This pin makes a small petrol engine easier to crank. It turns with a flyweight on the cam gear. At cranking speed it must lift the exhaust tappet 0.7 to 1.0 mm off the lobe's heel; after the flyweight has swung 85 degrees it must not touch the tappet.

Heights are along the pin from the flyweight's underside, positive towards the lobe. The pin's axis is parallel to the camshaft and 9.85 mm from its axis; the heel's radius is 11 mm.

- Flyweight: 0 to 5 mm, 4.2 mm hole, must turn with the pin.
- Cam gear: 5.1 mm hole from -10.2 to -0.2 mm.
- Lobe: 4.2 mm blind bore from 27 to 31.1 mm, open at the heel.
- Tappet: its flat face covers everything above 22 mm.

The tappet presses with up to 220 N, in oil mist. We need 200,000 a year.

One round pin with a flat does both jobs. The upper part is 4.06 mm across, so its round side reaches 9.85 + 2.03 = 11.88 mm from the cam's axis, 0.88 mm proud of the heel. The flat lies 0.75 mm from the pin's axis. Turned outward, its corners reach 10.8 mm and stay 0.2 mm below the heel.

The flat is milled over the last 10 mm, from 20.8 to 30.8 mm, so it starts before the tappet's edge and the pin ends 0.3 mm short of the bore's floor.

Inside the flyweight the pin is 4.28 mm over its knurl, a press fit in the 4.2 mm hole. Below that a 4.96 mm journal turns in the gear, and its shoulder stops against the flyweight.

The tappet rubs on a narrow line, so the pin is 16MnCr5, case-hardened to 58 HRC and tumbled.

The part in FreeCAD (millimetres):

```python
"""Release pin. Its round side stands proud of the cam's heel, and its flat does not."""

import FreeCAD as App
import Part
from FreeCAD import Vector

SPLIT = -60
GASKET = 0.5
SUMP_TOP = SPLIT - GASKET
GEAR_Z = SUMP_TOP + 0.2
GEAR_WIDTH = 12
RELEASE_END = -19

CAM_GEAR_TOP = GEAR_Z + GEAR_WIDTH - 2
RELEASE_Z, RELEASE_T = CAM_GEAR_TOP + 0.2, 5
RELEASE_TIP = RELEASE_END - 0.3 - RELEASE_Z
RELEASE_PIN = [(0, -9.7), (2.48, -9.7), (2.48, 0), (2.14, 0), (2.14, RELEASE_T), (2.03, RELEASE_T + 0.5), (2.03, RELEASE_TIP), (0, RELEASE_TIP)]  # knurled inside the flyweight
RELEASE_CUT = 0.75, RELEASE_TIP - 10

profile = Part.makePolygon([Vector(r, 0, z) for r, z in RELEASE_PIN + RELEASE_PIN[:1]])
pin = Part.Face(profile).revolve(Vector(0, 0, 0), Vector(0, 0, 1), 360)
flat = Part.makeBox(
    3 - RELEASE_CUT[0], 6, RELEASE_TIP - RELEASE_CUT[1], Vector(RELEASE_CUT[0], -3, RELEASE_CUT[1])
)

result = pin.cut(flat)
Part.show(result)
```
